The wrist tilts on a reducer at one side. Your part joins the reducer's output to the tilting housing and transmits all of that axis's torque, up to 490 N m.

Datum: the tilt axis, and the housing's milled side face. "Ahead" is toward the tool.

- Output: a disc 142 mm across on the axis, standing 3 mm proud of the housing's face, with twelve M6 threads on a 124 circle and a 6 mm pin 62 mm ahead.
- Housing face: from 102 to 182 mm ahead, 168 high, thick enough for M8. Accessory threads from 150 ahead must stay free.
- The wrist body's rim, which doesn't tilt, lies 3 mm behind the face plane, out to radius 97. The reducer's case, which doesn't tilt either, lies 2 mm behind that plane, out to radius 78.

It is an outer surface: IP67 surroundings, coolant, people's hands. 200 a year.

The part bridges two faces that differ by 3 mm, so I mill it, 17 mm thick, from 6061 plate in two set-ups. A 3 mm recess fits over the output disc and centres the plate on the tilt axis. The rest lies flat on the housing and passes 3 mm clear of the wrist body and 2 mm clear of the reducer's case.

The outline is a half circle of 88 mm radius round the axis, running forward to 134 mm, short of the accessory threads.

Twelve M6 screws hold the output and five M8 the housing. The M8 screws' distances from the middle of their group add up to 208 mm. Clamped at 17 kN each, they hold a twist of 0.15 × 17 × 208 = 530 N m by friction, little more than the 490 N m. Two 6 mm pins, 102 mm apart, therefore back them up. One is round; the other is a diamond pin, which bears on the plate with a land only 1.5 mm wide and 5.5 mm long. They could not carry it all: at 4.8 kN each, that land would press with 580 MPa, and 6061-T6 yields in bearing at about 390. But if friction falls from 0.15 to 0.10, the screws still hold 354 N m, and the pins take the other 136 at 1.3 kN each, or 160 MPa under the land. They also fix the plate's position on the housing, and the output's pin sets the angle.

All heads sit in counterbores. The outer edge has a 2 mm chamfer, and the plate is tumbled and painted, so hands meet no sharp edge.

CAD program (build123d, mm):

```python
"""Side plate."""

from collections import namedtuple
from build123d import *

def at(z, turn=0):
    return Pos(0, 0, z) * Rot(0, 0, turn)


FLIP = Rot(180, 0, 0)
PITCH = {3: 0.5, 4: 0.7, 5: 0.8, 6: 1, 8: 1.25, 10: 1.5, 12: 1.75, 16: 1.5, 20: 2.5}
CLEARANCE = {3: 3.4, 4: 4.5, 5: 5.5, 6: 6.6, 8: 9, 10: 11, 12: 13.5, 16: 16.5, 20: 22}
TAP_DRILL = {3: 2.5, 4: 3.3, 5: 4.2, 6: 5, 8: 6.8, 10: 8.5, 12: 10.2, 16: 14.5, 20: 17.5}
COUNTERBORE = {4: 8, 5: 10, 6: 11, 8: 15, 10: 18, 12: 20}
PLAY = 0.1  # goes onto a large bore where the mill circles it or its spigot
LEAD = 0.5  # lead-in chamfer
POINT = 0.3  # length of a drill's point, in diameters
STOCK = 3  # machining stock on castings
Ring = namedtuple("Ring", "pcd count size dowel", defaults=[0])  # a screw circle; its dowel stands between two screws
Hole = namedtuple("Hole", "place kind d depth")  # it goes from its place toward -z
Seat = namedtuple("Seat", "place d depth clear over lead boss", defaults=[0, 0, STOCK + 1, 0, False])  # a round face or bore; clear: the diameter that is open already, or the boss that stays
Flat = namedtuple("Flat", "place length width")  # a milled pad
Slot = namedtuple("Slot", "place length width depth over", defaults=[0.5])  # round-ended; its floor lies on the place


def around(place, ring):
    return [place * Pos(*polar(ring.pcd / 2, 360 * (k + 0.5) / ring.count)) for k in range(ring.count)]


def dowel_at(place, ring):
    return place * Pos(ring.pcd / 2, 0)


def drilled(places, d, depth):
    return [Hole(p, "drill", d, depth) for p in places]


def cleared(places, size, depth):
    return drilled(places, CLEARANCE[size], depth)


def reamed(places, d, depth):
    return [Hole(p, "ream", d, depth) for p in places]


def sunk(places, size, depth):
    return [Hole(p, "sink", COUNTERBORE[size], depth) for p in places]


def pilot_of(hole):
    """Diameter and full depth of the drill that goes first."""
    if hole.kind == "tap":
        return TAP_DRILL[hole.d], hole.depth + 2.5 * PITCH[hole.d]
    return (hole.d - (0.1 if hole.d < 13 else 0.5), hole.depth + 1) if hole.kind == "ream" else (hole.d, hole.depth)


def section(points):
    with BuildSketch(Plane.XZ) as half:
        Polygon(*points, align=None)
    return half.sketch


def spun(place, points):
    """The solid of (radius, z) points about the z axis of a place."""
    return place * Solid.revolve(section(points).face(), 360, Axis.Z)


def block(x0, x1, y0, y1, z0, z1):
    return Solid.make_box(x1 - x0, y1 - y0, z1 - z0, Plane((x0, y0, z0)))


def cutter(feature):
    if isinstance(feature, Flat):
        return feature.place * block(-feature.length / 2, feature.length / 2, -feature.width / 2, feature.width / 2, 0, STOCK + 1)
    if isinstance(feature, Slot):
        with BuildSketch() as floor:
            SlotOverall(feature.length, feature.width)
        return feature.place * Solid.extrude(floor.face(), (0, 0, feature.depth + feature.over))
    r = feature.d / 2
    if isinstance(feature, Seat):
        inner, lead, depth = feature.clear / 2 * feature.boss, feature.lead, feature.depth
        if feature.boss:
            return spun(feature.place, [(inner, -depth), (r, -depth), (r, feature.over), (inner - lead, feature.over), (inner - lead, 0), (inner, -lead)])
        wall = [(r, -lead), (r + lead, 0), (r + lead, feature.over)] if lead else [(r, feature.over)]
        return spun(feature.place, [(0, -depth), (r, -depth), *wall, (0, feature.over)])
    d, depth = pilot_of(feature)
    d = feature.d if feature.kind == "ream" and feature.d < 13 else d
    shoulder = depth if feature.kind == "ream" else feature.depth
    step = [(d / 2, -shoulder)] * (shoulder < depth) + [(r, -shoulder)] if d < feature.d else []
    return spun(feature.place, [(0, -depth - POINT * d * (feature.kind != "sink")), (d / 2, -depth), *step, (r, 0.5), (0, 0.5)])


def cut(features):
    """Takes seats, pads, slots and holes out of the part that is being built."""
    for solid in (cutter(f) for f in features if not isinstance(f, Hole)):
        add(solid, mode=Mode.SUBTRACT)
    for kind in ("sink", "drill", "tap", "ream"):
        if solids := [cutter(f) for f in features if isinstance(f, Hole) and f.kind == kind]:
            add(solids, mode=Mode.SUBTRACT)


Reducer = namedtuple("Reducer", "flange body carrier length front seat case output hub shut")
J5_REDUCER = Reducer(186, 156, 142, 58, 14, 28, Ring(171, 12, 6, 6), Ring(124, 12, 6, 6), 30, False)
PILOT = 3  # depth of the recess that centres a carrier
J5_Y = -116
HAND_HALF = 86
HAND_NEAR = J5_Y + PILOT
SIDE_Y, SIDE_R, SIDE_FRONT, SIDE_SINK = -130, 88, 134, 6.5
SIDE_SCREWS, SIDE_DOWELS, SIDE_SCREW_SINK = [(114, 68), (120, 34), (122, 0), (120, -34), (114, -68)], [(117, 51), (117, -51)], 8.5
SIDE_THICK = HAND_NEAR - SIDE_Y
SIDE_TOP = at(SIDE_THICK)
SIDE_OUTSIDE = (cleared(around(SIDE_TOP, J5_REDUCER.output), 6, SIDE_THICK + 1) + sunk(around(SIDE_TOP, J5_REDUCER.output), 6, SIDE_SINK)
                + cleared([SIDE_TOP * Pos(x, y) for x, y in SIDE_SCREWS], 8, SIDE_THICK + 1) + sunk([SIDE_TOP * Pos(x, y) for x, y in SIDE_SCREWS], 8,
                    SIDE_SCREW_SINK))
SIDE_INSIDE = [Seat(FLIP, J5_REDUCER.carrier + PLAY, PILOT, over=1, lead=LEAD),
    *reamed([dowel_at(at(PILOT) * FLIP, J5_REDUCER.output)] + [Pos(x, y) * FLIP for x, y in SIDE_DOWELS], 6, 7)]
SIDE_EDGE = 2


def side_outline():
    with BuildSketch() as side:
        with BuildLine():
            ThreePointArc((0, SIDE_R), (-SIDE_R, 0), (0, -SIDE_R))
            Line((0, -SIDE_R), (SIDE_FRONT - 14, 3 - HAND_HALF))
            ThreePointArc((SIDE_FRONT - 14, 3 - HAND_HALF), (SIDE_FRONT, 0), (SIDE_FRONT - 14, HAND_HALF - 3))
            Line((SIDE_FRONT - 14, HAND_HALF - 3), (0, SIDE_R))
        make_face()
        fillet(side.vertices().group_by(Axis.X)[-1], 12)
    return side.sketch


with BuildPart() as side:
    extrude(side_outline(), SIDE_THICK)
    chamfer(side.edges().group_by(Axis.Z)[-1], SIDE_EDGE)
    cut(SIDE_OUTSIDE + SIDE_INSIDE)

result = side.part
```
